This deck joins a robot's round base to its lamp column; 20 a year. Origin: base axis, x forward, y left.

- Base posts below, M6: (150,±115), (−95,±170).
- Column foot above: M8 (−115,±100), (85,±100); 6 mm dowels (−165,30), (72,30).
- Screw heads under the foot, 10.5 wide, 3.3 high: (−164,±117), (0,±117).
- M4/M5 tips under it: (36,±28), (100,±64), (101,±27.5), (−95.75,±35.75), (−24.25,±35.75), (−60,±57), (−55,85), (−136,±117), (−28,±117).
- Fan, 76 clear: (−60,0). Cables: 50 at (−140,−45), 20 at (−52,−88).
- Hung below, M4: sensor mount (163,±82), screwed from above; inverter (17,±81), (87,±81); side sensors (−1,±194), (13,±194); cover tabs at radius 209, ±48° and ±160°.

Covers: inside radius 227, with a 9 mm inside corner at deck level. The column weighs 17 kg; a push adds 84 N m. Dry, indoors.

Everything meets this piece on two flat faces, so it is a laser-cut disc. At 436 mm across it stays inside the rounded corner of the covers.

The push sets the thickness. 84 N m over bolts 200 mm apart is 210 N a bolt, plus 42 N of weight. The farthest bolt lies 73 mm from its post. Taking a strip 60 mm wide less the 9 mm hole, 5 mm plate sees 252 × 73 / 212 = 87 MPa. That is about a third of the yield of 6061-T6. The plate also gives M4 threads seven turns, so inverter, side sensors and tabs need no nuts.

The dowel holes are reamed to 5.98 mm to hold their pins. Holes of 13 mm swallow the screw heads under the column's foot, and 7 mm holes clear the screw tips, so that the two plates lie flat together. The sensor mount's holes are 5.5 mm, to let it be set. Anodising finishes the plate.

The part in CadQuery (millimetres):

```python
"""Deck plate."""

import math
import cadquery as cq

WALL = 3
DRUM_R = 230
SPLIT_X = 6  # between front and rear covers
PAD_R = DRUM_R - 4
TOP_SCREW_ANGLES = (48, 160)
RANGER = (40, 11, 20)
FRONT_X = 120
SIDE_Y = 130
SHEET = 2
PROFILE = 20
FRONT_POST, REAR_POST = (150, 115), (-95, 170)
DECK_T, DECK_R = 5, 218
COLUMN_X, COLUMN_Y = (-164, 0), SIDE_Y - WALL - PROFILE / 2
GUSSET_HOLE = 18
TAB_HOLE = 17
HANGER_SCREWS = [(-17, -7), (-17, 7)]
TUBE_PITCH = 55
FRAME_EARTH = (-55, 85)
FAN_X = -60
FAN = 80
FAN_PITCH = 71.5
BAFFLE_SCREW_Y = 57
CABLE_HOLE, CABLE_HOLE_D, MAINS_HOLE, MAINS_HOLE_D = (-140, -45), 50, (-52, -88), 20
INVERTER_X, INVERTER = 52, (105, 150, 55)
MOUNT_X = 172
CLEAR = {3: 3.4, 4: 4.5, 5: 5.5, 6: 6.6, 8: 9}
DOWEL_TIGHT = {4: 3.98, 6: 5.98, 8: 7.98}


def radial(angle, r):
    """A point in plan at an angle and radius on the drum."""
    return r * math.cos(math.radians(angle)), r * math.sin(math.radians(angle))


def both(*points):
    """Each point of the left side, and its twin on the right."""
    return [(x, s * y) for x, y in points for s in (1, -1)]


def corners(centre, length, width):
    return [(centre[0] + i * length / 2, centre[1] + j * width / 2) for i in (-1, 1) for j in (-1, 1)]


HANGERS = both(*[(SPLIT_X + y, DRUM_R + 1 - RANGER[2] + x) for x, y in HANGER_SCREWS])
BASE_POSTS = both(FRONT_POST, REAR_POST)
COLUMN_POSTS = both(*[(x, COLUMN_Y) for x in COLUMN_X])
COLUMN_GUSSETS = both(
    (COLUMN_X[0] + PROFILE / 2 + GUSSET_HOLE, COLUMN_Y),
    (COLUMN_X[1] - PROFILE / 2 - GUSSET_HOLE, COLUMN_Y),
)
DECK_TABS = both(*[radial(a, PAD_R - TAB_HOLE) for a in TOP_SCREW_ANGLES])
FOOT_TABS = both((FRONT_X - SHEET - TAB_HOLE, TUBE_PITCH / 2))

COLUMN_BOLTS, COLUMN_DOWELS = corners((-15, 0), 200, 200), [(-165, 30), (72, 30)]
PILLARS = both((36, 28), (100, 64))
FAN_SCREWS, BAFFLE_SCREWS = corners((FAN_X, 0), FAN_PITCH, FAN_PITCH), both((FAN_X, BAFFLE_SCREW_Y))
FOOT_M4 = PILLARS + FAN_SCREWS + BAFFLE_SCREWS + FOOT_TABS + [FRAME_EARTH]
INVERTER_SCREWS = corners((INVERTER_X, 0), 70, INVERTER[1] + 12)
MOUNT_SCREWS = both((MOUNT_X - 9, 82))

plate = (
    cq.Workplane("XY")
    .circle(DECK_R)
    .extrude(DECK_T)
    .faces(">Z")
    .workplane(origin=(0, 0, 0))
    # air and cable ways
    .pushPoints([(FAN_X, 0)]).hole(FAN - 4)
    .pushPoints([CABLE_HOLE]).hole(CABLE_HOLE_D)
    .pushPoints([MAINS_HOLE]).hole(MAINS_HOLE_D)
    .pushPoints(BASE_POSTS).hole(CLEAR[6])
    .pushPoints(COLUMN_BOLTS).hole(CLEAR[8])
    .pushPoints(COLUMN_DOWELS).hole(DOWEL_TIGHT[6])
    .pushPoints(COLUMN_POSTS).hole(13)  # room for the heads and tips under the foot plate
    .pushPoints(FOOT_M4 + COLUMN_GUSSETS).hole(7)
    .pushPoints(MOUNT_SCREWS).hole(CLEAR[5])
    .pushPoints(INVERTER_SCREWS + DECK_TABS + HANGERS).hole(4)
)

result = plate
```
